- Joins a robot's turret to its swing reducer and carries the swing motor. Datum: the reducer's output face, z up, x forward (mm).
- Reducer: 118 output, nine M10 threads on 88, first at 10°. Its fixed case begins at z −8.
- Motor: face at z 44, 110 pilot, four M8 on 145 at 45°. Its gear carries a 35 mm seal track; seal 35 × 47 × 7.
- Turret: underside at z 36, 200 bore from there up to a face at z 44, M8 threads at (±35,±82) and (±82,±35), 12 mm dowel at x −84. Screws come from below.
- Stop dog: 11.7 wide, radius 72 to 108 on +x, from z −3 to 35, held by one M6 at radius 78. It takes 22 kN sideways at radius 98, from a fixed stop that rises to z 11 between radius 88 and 108.
- Grease must be let out from under the seal, upwards.
- Drive torque 1,030 N m at the peak. 4,000 a year.

The main fits are concentric, so I turn it in one piece: output recess, 40 mm gear bore, seal seat, motor pilot and turret fit. C45 rather than iron, because the dog's slot has to take 22 kN with a tilting lever.

- Below z 12 it is only 132 mm across, so it turns inside the fixed stop and 1 mm above its top. Above, it is 200 mm across, and its top 8 mm fill the turret's bore.
- The nine M10 heads sink 18 mm, under the motor. At about 45 kN each they hold 9 × 45 × 0.15 × 0.044 = 2.7 kN m by friction, well over the drive's 1.03.
- The eight M8 heads sink from below.
- The dog sits in a 12 mm slot, 23 mm high, so the flanks carry the blow and its screw only holds it up.
- Grease leaves the bore by a cross hole at z 19 and rises to an M10 plug at y −80. The cross hole's outer end is tapped for a plug.

The part in CadQuery (millimetres):

```python
"""Motor base."""

import math
import cadquery as cq

METRIC = {8: dict(pitch=1.25, clear=9, spot=15), 10: dict(pitch=1.5, clear=11, spot=18)}  # ISO 261, ISO 273 medium
LEAD_IN = 0.5
DRILL_POINT = 140
WIDE_PLAY = 0.12
PRESS = 0.01


def grid(us, vs):
    return [(u, v) for u in us for v in vs]


SWING_MOTOR = dict(pilot=110, circle=145, screw=8)
SWING_GEAR = dict(carrier=118, carrier_screw=10)
WEB = 44
INPUT_SEAL = (35, 47, 7)

MOTOR_BASE_D, GREASE_OUTLET, OUTLET_LEVEL = 200, (0, -80), 19
TURRET_SCREWS = grid((-35, 35), (-82, 82)) + grid((-82, 82), (-35, 35))
TURRET_PIN, TURRET_PIN_AT = (12, 20), (-84, 0)
DOG_WIDE = 12
DOG_STEP = 12
DOG_SEAT = 35
DOG_SCREW = (78, 0)


def drilled(at, d, depth, drill, deep):
    """A blind hole from the top face: its finished part, then the drill's full diameter and its point."""
    tip = drill / 2 / math.tan(math.radians(DRILL_POINT / 2))
    return (
        cq.Workplane("XZ", origin=(*at, WEB))
        .polyline([(0, 0), (d / 2, 0), (d / 2, -depth), (drill / 2, -depth), (drill / 2, -deep), (0, -deep - tip)])
        .close()
        .revolve(360, (0, 0, 0), (0, 1, 0))
    )


# half section, with a lead-in on each edge that stands out
outer, spigot = (MOTOR_BASE_D - WIDE_PLAY) / 2, 132 / 2
carrier, bore, seal, pilot = SWING_GEAR["carrier"] / 2, 40 / 2, INPUT_SEAL[1] / 2, SWING_MOTOR["pilot"] / 2
outside = [
    (spigot - LEAD_IN, -4), (spigot, -4 + LEAD_IN), (spigot, 12),
    (outer - LEAD_IN, 12), (outer, 12 + LEAD_IN), (outer, WEB - LEAD_IN), (outer - LEAD_IN, WEB),
]
inside = [
    (carrier + LEAD_IN, -4), (carrier, -4 + LEAD_IN), (carrier, 0),
    (bore + LEAD_IN, 0), (bore, LEAD_IN), (bore, WEB - 20 - LEAD_IN), (bore + LEAD_IN, WEB - 20),
    (seal, WEB - 20), (seal, WEB - 6 - LEAD_IN), (seal + LEAD_IN, WEB - 6),
    (pilot, WEB - 6), (pilot, WEB - LEAD_IN), (pilot + LEAD_IN, WEB),
]
piece = cq.Workplane("XZ").polyline(outside + inside[::-1]).close().revolve(360, (0, 0, 0), (0, 1, 0))

# carrier screws
screw = METRIC[SWING_GEAR["carrier_screw"]]
piece = (
    piece.copyWorkplane(cq.Workplane("XY", origin=(0, 0, WEB - 6)))
    .polarArray(88 / 2, 10, 360, 9)
    .cboreHole(screw["clear"], screw["spot"], 12)
)

# motor screws
piece = (
    piece.copyWorkplane(cq.Workplane("XY", origin=(0, 0, WEB)))
    .polarArray(SWING_MOTOR["circle"] / 2, 45, 360, 4)
    .hole(SWING_MOTOR["screw"])
)

# turret screws, counterbored from below
piece = (
    piece.copyWorkplane(cq.Workplane(cq.Plane((0, 0, 12), (1, 0, 0), (0, 0, -1))))
    .pushPoints(TURRET_SCREWS)
    .cboreHole(METRIC[8]["clear"], METRIC[8]["spot"], 17)
)

# turret pin
piece = piece.cut(drilled(TURRET_PIN_AT, TURRET_PIN[0] - 2 * PRESS, 13, 11.8, 14))

# dog screw and dog slot
piece = (
    piece.copyWorkplane(cq.Workplane("XY", origin=(0, 0, WEB)))
    .pushPoints([DOG_SCREW])
    .hole(6, WEB - DOG_SEAT + 2)
)
dog_slot = (
    cq.Workplane("XY", origin=(66.5, 0, DOG_STEP))
    .box(112 - 66.5, DOG_WIDE, DOG_SEAT - DOG_STEP, centered=(False, True, False))
    .edges("|Z")
    .fillet(5.2)
)
piece = piece.cut(dog_slot)

# grease plugs
pitch = METRIC[10]["pitch"]
piece = piece.cut(drilled(GREASE_OUTLET, 10, 20, 10 - pitch, 20 + 3 * pitch))

# cross plug and grease way
cross = cq.Workplane("XZ", origin=(0, -MOTOR_BASE_D / 2, OUTLET_LEVEL))
piece = piece.cut(cross.circle(8 / 2).extrude(-12))
piece = piece.cut(cross.circle(6.8 / 2).extrude(-(12 + 68.5)))

result = piece
```
